- Job: the fixed base of a robot arm. It carries the swing axis and houses boards and cables.
- Datum: sole at height 0, swing axis at x = y = 0, x forward.
- Below: three M16 anchors at (280, 0) and (-210, ±260). Foundations have 35 mm guide sleeves at the rear two. A 2 mm plate on a 1 mm gasket closes the hollow against a rim at height 9, with twelve M5 screws whose heads stay above the sole.
- Above: a bearing collar 140 mm across stands at height 198, with a 76 mm spigot 4 mm long. Twelve M12 screws on a 98 mm circle come up from inside. Cables pass through a 64 mm hole.
- A ring of 78 to 104 mm radius turns above height 185.
- Front: a 24 mm stop pin at x = 284 tilts ±13° on a 12 mm axle at height 84. It is struck with 4.2 kN between heights 192 and 221. The front anchor lies under it. A 5 mm sheet bracket, on two M8 screws at (237, ±33) and height 143, folds down in front and keeps the axle in.
- Rear: a connector panel, 350 x 142 mm.
- Load: 2,350 Nm tipping, 1,200 Nm about the axis.
- Workshop with weld spatter; 450 a year.

The foot has to be stiff and hollow, with many faces at odd heights, so it is sand-cast in ductile iron, machined from below, above, front and rear, and painted.

- The body is a drafted drum of 264 mm radius that runs back into a box for the connectors. Walls are 14 mm and the top 11 mm. Four 10 mm ribs inside carry the collar's load outward.
- Tipping backward puts 2,350 / 0.49 m = 4.8 kN on the front M16, which is light work for it. Each rear anchor pad stands between two ribs.
- The stop pin stands in a cast well and lands on its side wall. By leverage that wall takes about 4.2 × (206 - 84) / (143 - 84) = 8.7 kN, so it is 18 mm thick at the top.
- The axle's hole opens forward. With axle and pin out, the front anchor bolt goes down the same well.
- As drawn, the bottom plate does not quite close the hollow. To pass the rear pads, which begin at y = ±225, it ends at ±217, but the hollow reaches up to ±232 there. Beside each pad a slit stays open to dust and spatter, about 100 mm long and some 8 mm wide toward its front end. The core must leave a land for the gasket there: 10 mm thick from height 9 up, from x = -285 to -135, and from the wall in to y = ±205.

The model, in build123d:

```python
"""Foot."""

import math
from collections import namedtuple
from functools import cache
from build123d import *

LEAD_IN = 0.8
DRAFT = 1.5
CLEARANCE = {3: 3.4, 4: 4.5, 5: 5.5, 6: 6.6, 8: 9, 10: 11, 12: 13.5, 16: 18.5}
SWING_SEAL = (140, 165, 12)


def polar(radius, angle, centre=(0, 0)):
    return centre[0] + radius * math.cos(math.radians(angle)), centre[1] + radius * math.sin(math.radians(angle))


def ring(diameter, count, start=0, centre=(0, 0)):
    return [polar(diameter / 2, start + 360 * k / count, centre) for k in range(count)]


def both(*spots):
    """Each spot and its mirror image across the first axis."""
    return [(u, side * v) for u, v in spots for side in (1, -1)]


def outline(*corners):
    """A flat shape through corners (u, v) or (u, v, radius)."""
    points, runs = [Vector(*c[:2]) for c in corners], []
    for k, corner in enumerate(corners):
        at = points[k]
        back, on = (points[k - 1] - at).normalized(), (points[(k + 1) % len(points)] - at).normalized()
        radius, half = sum(corner[2:]), math.radians(back.get_angle(on)) / 2
        reach = radius / math.tan(half)
        runs.append((at + back * reach, at + (back + on).normalized() * (radius / math.sin(half) - radius), at + on * reach) if radius else (at,))
    edges = [Edge.make_three_point_arc(*run) for run in runs if len(run) == 3]
    edges += [Edge.make_line(a[-1], b[0]) for a, b in zip(runs, runs[1:] + runs[:1]) if (a[-1] - b[0]).length > 1e-6]
    return Face(Wire(edges))


def oblong(u0, u1, v0, v1, radius=0):
    return outline((u0, v0, radius), (u1, v0, radius), (u1, v1, radius), (u0, v1, radius))


def belt(*wheels, grow=0):
    """The flat shape inside a belt laid anticlockwise round circles (u, v, radius); a negative radius presses it in from outside."""
    wheels = [(u, v, radius + grow) for u, v, radius in wheels]
    normals = [math.degrees(math.atan2(b[1] - a[1], b[0] - a[0]) - math.acos((a[2] - b[2]) / math.dist(a[:2], b[:2]))) for a, b in zip(wheels, wheels[1:] + wheels[:1])]
    edges = []
    for k, (u, v, radius) in enumerate(wheels):
        start, end, after = normals[k - 1], normals[k], wheels[(k + 1) % len(wheels)]
        wrap = (end - start) % 360 if radius > 0 else -((start - end) % 360)
        edges.append(Edge.make_three_point_arc(*(polar(radius, start + wrap * share, (u, v)) for share in (0, 0.5, 1))))
        edges.append(Edge.make_line(polar(radius, end, (u, v)), polar(after[2], end, after[:2])))
    return Face(Wire(edges))


def slot(start, end, width):
    return belt((*start, width / 2), (*end, width / 2))


def point(axis, level, u=0, v=0):
    return Vector(*{"x": (level, u, v), "y": (u, level, v), "z": (u, v, level)}[axis])


def plane(axis, level=0):
    return {"x": Plane.YZ, "y": Plane.XZ, "z": Plane.XY}[axis].shift_origin((0, 0, 0)).offset(-level if axis == "y" else level)


def pad(shape, axis, start, end, draft=0, edge=0, back_edge=0):
    """A sketch extruded from start to end, narrowing by draft, with a radius on the rim of either end."""
    face, way = plane(axis, start) * shape, point(axis, end - start)
    face = face if face.normal_at().dot(way) > 0 else -face
    solid = Solid.extrude_taper(face, way, draft) if draft else Solid.extrude(face, way)
    for radius, level in ((edge, end), (back_edge, start)):
        if radius:
            solid = solid.fillet(radius, [e for e in solid.edges() if all(abs((e @ t).dot(point(axis, 1)) - level) < 1e-3 for t in (0, 0.5, 1))])
    return solid


def rod(diameter, axis, start, end, u=0, v=0):
    return Solid.make_cylinder(diameter / 2, abs(end - start), Plane(point(axis, start, u, v), z_dir=point(axis, end - start)))


def cone(d_start, d_end, axis, start, end, u=0, v=0):
    return Solid.make_cone(d_start / 2, d_end / 2, abs(end - start), Plane(point(axis, start, u, v), z_dir=point(axis, end - start)))


def spun(corners, axis="z", u=0, v=0):
    """A half section, with corners (radius, level) or (radius, level, blend), revolved."""
    seam = Vector(1, 0, 0) if axis == "z" else Vector(0, 0, -1)
    half = Plane(point(axis, 0, u, v), x_dir=seam, z_dir=seam.cross(point(axis, 1))) * outline(*corners)
    return Solid.revolve(half, 360, Axis(point(axis, 0, u, v), point(axis, 1)))


Cut = namedtuple("Cut", "kind size axis top bottom spots", defaults=([(0, 0)],))


def zero_mark(axis, surface, inward, spot):
    """A drilled dimple. Each axis has one on either link, and they stand side by side at its zero."""
    return Cut("drill", 3, axis, surface - inward, surface + 1.5 * inward, [spot])


def machine(cuts, place=Location()):
    """Takes machined features out of the part being built; slanted ones are given on their own place."""
    for kind, size, axis, top, bottom, spots in cuts:
        inward = math.copysign(1, bottom - top)
        if kind == "pocket":
            tools = [pad(size.moved(Pos(*spot)), axis, top, bottom) for spot in spots]
        elif kind == "sink":
            tools = [cone(size, 2, axis, top, bottom, *spot) for spot in spots]
        elif kind == "seat":
            radius = size / 2
            tools = [spun([(0, top), (radius + LEAD_IN, top), (radius, top + inward * LEAD_IN), (radius, bottom), (0, bottom)], axis, *spot) for spot in spots]
        else:
            tools = [rod(size, axis, top, bottom, *spot) for spot in spots]
        add([tool.moved(place) for tool in tools], mode=Mode.SUBTRACT)


FOOT_BOLTS = [(280, 0), (-210, 260), (-210, -260)]  # the arm's M16 pattern
FOOT_RADIUS, FOOT_REAR, FOOT_TOE = 264, -411, 312
FOOT_RIM, FOOT_TOP, FOOT_WALL = 9, 140, 14
FOOT_PLAN = ((0, 0, FOOT_RADIUS), (FOOT_REAR + 30, 184, 30), (FOOT_REAR + 30, -184, 30))
BOX_TOP, BOX_FRONT, BOX_HALF = 178, -235, 208
PAD_RADIUS, PAD_TOP, TOE_HALF, TOE_TOP = 40, 48, 46, 45
POCKET_BACK, POCKET_HALF, BOLT_SEAT = 252, 38, 44
COLLAR_FOOT = 198
COLLAR_UNDER = 176
COLLAR_PILOT = 76
HUB_BORE, HUB_SCREWS = 64, ring(98, 12, 15)
PANEL_HALF = 175
PANEL_LOW = 22
PANEL_HIGH = 164
PANEL_X = FOOT_REAR - 4
PANEL_SCREWS = [(y, z) for y in (-165, -55, 55, 165) for z in (PANEL_LOW + 10, PANEL_HIGH - 10)]
BOTTOM_SCREWS = [polar(FOOT_RADIUS - 7, a) for a in (-80, -50, -20, 20, 50, 80)] + both((-120, 243.5), (-330, 216), (FOOT_REAR + 7, 90))
STOP_X = 284
STOP_PIVOT = 84
STOP_PIN = 24
STOP_FACE, STOP_SHEET, STOP_SEAT, STOP_BEND = FOOT_TOE, 5, 143, 5
STOP_SCREWS = both((237, 33))
STOP_TILT, STOP_AXLE = 13, (12, 60)
WELL_BACK, WELL_FRONT, WELL_HALF, WELL_LOW, WELL_OUTSIDE = 262, 298, 20, 66, (STOP_FACE - STOP_SHEET - 1, 44)
STOP_AXLE_AT = STOP_FACE - STOP_SHEET - STOP_AXLE[1]  # the bracket shuts it in
CLIP_BORE = 38
CLIP_BAND = 3
CLIP_HOLE = 33
CLIP_BACK, FOOT_CLIP = CLIP_BORE / 2 + CLIP_BAND, (-200, 95)
SPARE_HOLE = (173, 154)
EARTH_FACE, EARTH_AT = -285, (-140, 119)  # behind the connector panel


def pin_reach(level):
    """How far the tilted stop pin's flank lies from the middle at a height."""
    return (level - STOP_PIVOT) * math.tan(math.radians(STOP_TILT)) + STOP_PIN / 2 / math.cos(math.radians(STOP_TILT))


def stop_well():
    knee, top = STOP_PIVOT + (WELL_HALF - pin_reach(STOP_PIVOT)) / math.tan(math.radians(STOP_TILT)), STOP_SEAT + 1
    side = [(WELL_HALF, WELL_LOW - 1), (WELL_HALF, knee), (pin_reach(top), top)]
    return pad(outline(*side, *((-y, z) for y, z in side[::-1])), "x", WELL_BACK, WELL_FRONT)


def foot_room():
    """The hollow that houses boards and harness."""
    with BuildPart() as room:
        add(pad(belt(*FOOT_PLAN, grow=-FOOT_WALL), "z", FOOT_RIM - 1, FOOT_TOP - 11, draft=DRAFT, edge=8))
        add(pad(oblong(POCKET_BACK - 30, 300, -62, 62, 14), "z", 0, FOOT_TOP), mode=Mode.SUBTRACT)
        add(pad(oblong(FOOT_REAR + 16, BOX_FRONT - 40, -BOX_HALF + 26, BOX_HALF - 26, 16), "z", 100, BOX_TOP - 11, edge=8))
        add(spun([(0, 100), (215, 100), (215, 130), (118, 139, 20), (78, COLLAR_UNDER - 3, 5), (0, COLLAR_UNDER - 3)]))
        for angle in (45, 105, 255, 315):
            add(pad(outline((84, 180), (84, 128), (260, 50), (260, 180)), "y", -5, 5).moved(Rot(0, 0, angle)), mode=Mode.SUBTRACT)
        add([rod(2 * PAD_RADIUS, "z", 0, PAD_TOP + 6, *bolt) for bolt in FOOT_BOLTS[1:]], mode=Mode.SUBTRACT)
        add(cone(18, 22, "z", FOOT_CLIP[1] + CLIP_BACK, FOOT_TOP, FOOT_CLIP[0], CLIP_HOLE), mode=Mode.SUBTRACT)
    return room.part


@cache
def foot_casting():
    with BuildPart() as foot:
        add(pad(belt(*FOOT_PLAN), "z", FOOT_RIM, FOOT_TOP, draft=DRAFT, edge=5))
        add(spun([(0, 120), (250, 120), (250, FOOT_TOP - 0.5), (128, 150, 30), (92, 181, 4), (SWING_SEAL[0] / 2, 181), (SWING_SEAL[0] / 2, COLLAR_FOOT), (0, COLLAR_FOOT)]))
        box = pad(oblong(FOOT_REAR + 4, BOX_FRONT, -BOX_HALF, BOX_HALF, 30), "z", 100, BOX_TOP, draft=DRAFT, edge=6)
        add(box - pad(outline((BOX_FRONT + 5, 130), (BOX_FRONT + 5, 190), (BOX_FRONT - 50, 190)), "y", -250, 250))
        add(pad(oblong(-PANEL_HALF, PANEL_HALF, PANEL_LOW, PANEL_HIGH, 10), "x", FOOT_REAR + 12, PANEL_X))
        for x, y in FOOT_BOLTS[1:]:  # rear pads, each between two ribs
            side = math.copysign(1, y)
            add(pad(oblong(x - 58, x + 58, *sorted((side * 225, y + side * PAD_RADIUS)), 14), "z", 0, PAD_TOP, draft=DRAFT, edge=4))
            rib = outline((side * 220, 30), (side * 294, 30), (side * 294, PAD_TOP + 2, 4), (side * 225, 118))
            add([pad(rib, "x", x + reach - 7, x + reach + 7) for reach in (-38, 38)])
        add(pad(oblong(POCKET_BACK - 10, FOOT_TOE, -TOE_HALF, TOE_HALF, 6), "z", 0, TOE_TOP, draft=DRAFT, edge=3))
        add(pad(oblong(222, POCKET_BACK + 6, -TOE_HALF - 4, TOE_HALF + 4, 8), "z", 100, STOP_SEAT, draft=DRAFT))
        for side in (1, -1):  # fairings beside the stop's pocket
            tip, foot_of = Vertex(236, side * 104, 56), [(250, 16), (FOOT_TOE - 5, 40), (FOOT_TOE - 5, 54), (250, 108)]
            add(Solid.make_loft([Wire.make_polygon([(x, side * (TOE_HALF - 3), z) for x, z in foot_of]), tip], ruled=True))
        add(pad(oblong(POCKET_BACK, 330, -POCKET_HALF, POCKET_HALF, 8), "z", 150, TOE_TOP + 1, draft=DRAFT), mode=Mode.SUBTRACT)
        front, half = WELL_OUTSIDE
        add(pad(outline((POCKET_BACK - 6, WELL_LOW), (front, WELL_LOW, 3), (front, STOP_SEAT, STOP_BEND + 1), (POCKET_BACK - 6, STOP_SEAT)), "y", -half, half))
        add(stop_well(), mode=Mode.SUBTRACT)
        add(foot_room(), mode=Mode.SUBTRACT)
        add(pad(slot(EARTH_AT, (EARTH_AT[0], FOOT_TOP - 14), 20), "x", EARTH_FACE, EARTH_FACE + 26))
        add(pad(oblong(-PANEL_HALF + 20, PANEL_HALF - 20, PANEL_LOW + 20, PANEL_HIGH - 20, 10), "x", PANEL_X - 1, FOOT_REAR + 30), mode=Mode.SUBTRACT)
    return foot.part


FOOT_CUTS = [
    Cut("seat", COLLAR_PILOT, "z", COLLAR_FOOT, COLLAR_FOOT - 4.5), Cut("bore", HUB_BORE, "z", COLLAR_FOOT - 4.5, COLLAR_UNDER - 3),
    Cut("drill", CLEARANCE[12], "z", COLLAR_FOOT, COLLAR_UNDER - 3, HUB_SCREWS), Cut("bore", 126, "z", COLLAR_UNDER - 3, COLLAR_UNDER),
    Cut("drill", CLEARANCE[16], "z", 0, PAD_TOP, FOOT_BOLTS),
    Cut("bore", 34, "z", TOE_TOP + 1, BOLT_SEAT, FOOT_BOLTS[:1]), Cut("bore", 34, "z", PAD_TOP, BOLT_SEAT, FOOT_BOLTS[1:]),
    Cut("seat", 35, "z", 0, 12, FOOT_BOLTS[1:]),  # for the 35 mm guide sleeves of a foundation
    Cut("tap", 5, "z", FOOT_RIM, FOOT_RIM + 11, BOTTOM_SCREWS), Cut("tap", 5, "x", PANEL_X, PANEL_X + 13, PANEL_SCREWS),
    Cut("tap", 8, "z", STOP_SEAT, STOP_SEAT - 18, STOP_SCREWS), Cut("ream", STOP_AXLE[0], "x", WELL_OUTSIDE[0], STOP_AXLE_AT, [(0, STOP_PIVOT)]),
    Cut("tap", 6, "x", EARTH_FACE, EARTH_FACE + 13, [EARTH_AT])]
FOOT_HOLES = [Cut("tap", 6, "z", FOOT_CLIP[1] + CLIP_BACK, FOOT_CLIP[1] + CLIP_BACK + 13, [(FOOT_CLIP[0], CLIP_HOLE)]), Cut("tap", 8, "x", BOX_FRONT - 12, BOX_FRONT - 31, [SPARE_HOLE]),
              zero_mark("z", BOX_TOP, -1, (-STOP_X - 26, 0))]

with BuildPart() as foot:
    add(foot_casting())
    machine(FOOT_CUTS + FOOT_HOLES)

result = foot.part
```
